Please design the part that fixes a pull rope to a sliding yoke. The rope is 0.8 mm stainless wire rope and lies straight across a flat aluminium face of the yoke. It is an open length: its two ends come from opposite sides and meet under the part, and springs keep each taut with 12 N. A motor pulls the yoke both ways through it; at a stall it adds 52 N to the pull of one end, and neither end may slip.

From the rope's centre line, the yoke has an M3 thread 7.5 mm above and another 7.5 mm below, both on the yoke's middle. Each screw is tightened to 500 N. The face is 48 mm long in the direction of the rope and ends 12 mm below it.

The place is inside a chamber at 125 °C, with no coating that could flake onto chips. It is loosened only to change the rope. One a machine, so 60 a year.

Friction has to hold 12 + 52 = 64 N on one end. The ends meet at the plate's middle, so each has 10 mm of grip and half of the 1,000 N from the two screws. The rope is gripped on two sides: 2 × 0.15 × 500 = 150 N, 2.3 times the pull. A flat plate is therefore enough, without a groove.

The rope lifts the plate in the middle while the screws pull at 7.5 mm each side. The bending moment is 500 × 7.5 = 3,750 N mm. Across a 20 mm width, 3.04 mm sheet has a section modulus of 31 mm³, so the stress is 122 MPa, below the yield of 304. Sheet of 1.52 mm would see four times that and bend.

So it is a 20 x 23 mm rectangle, laser-cut from 3.04 mm stainless and tumbled. It needs no coating at 125 °C. The half height of 11.5 mm stays inside the 12 mm of face below the rope. Two 3.4 mm holes, 15 mm apart, pass the M3 screws, and the corners have a 2 mm radius.

The part in build123d (millimetres):

```python
"""Belt clamp."""

from build123d import *

HEAVY_SHEET = 3.04
WORLD = Location()
BOTH = (-1, 1)
CUT = Mode.SUBTRACT
CLEARANCE = {2.5: 2.9, 3: 3.4, 4: 4.5, 5: 5.5, 6: 6.6, 8: 9}


def block(x0, x1, y0, y1, z0, z1, mode=Mode.ADD, r=0, along=Axis.Z):
    """A box between two corners, its edges along one axis rounded to r."""
    solid = Solid.make_box(abs(x1 - x0), abs(y1 - y0), abs(z1 - z0), Plane((min(x0, x1), min(y0, y1), min(z0, z1))))
    add(solid.fillet(r, solid.edges().filter_by(along)) if r else solid, mode=mode)


def rod(d, z0, z1, *places, mode=Mode.ADD):
    """A cylinder from z0 to z1 along the z axis of each place."""
    add([place * Solid.make_cylinder(d / 2, z1 - z0, Plane.XY.offset(z0)) for place in places or [WORLD]], mode=mode)


def bore(d, z0, z1, *places):
    rod(d, z0, z1, *places, mode=CUT)


CLAMP_PITCH = 15

with BuildPart() as clamp:
    block(-10, 10, -11.5, 11.5, 0, HEAVY_SHEET, r=2)
    bore(CLEARANCE[3], 0, HEAVY_SHEET, *[Pos(0, side * CLAMP_PITCH / 2, 0) for side in BOTH])

result = clamp.part
```
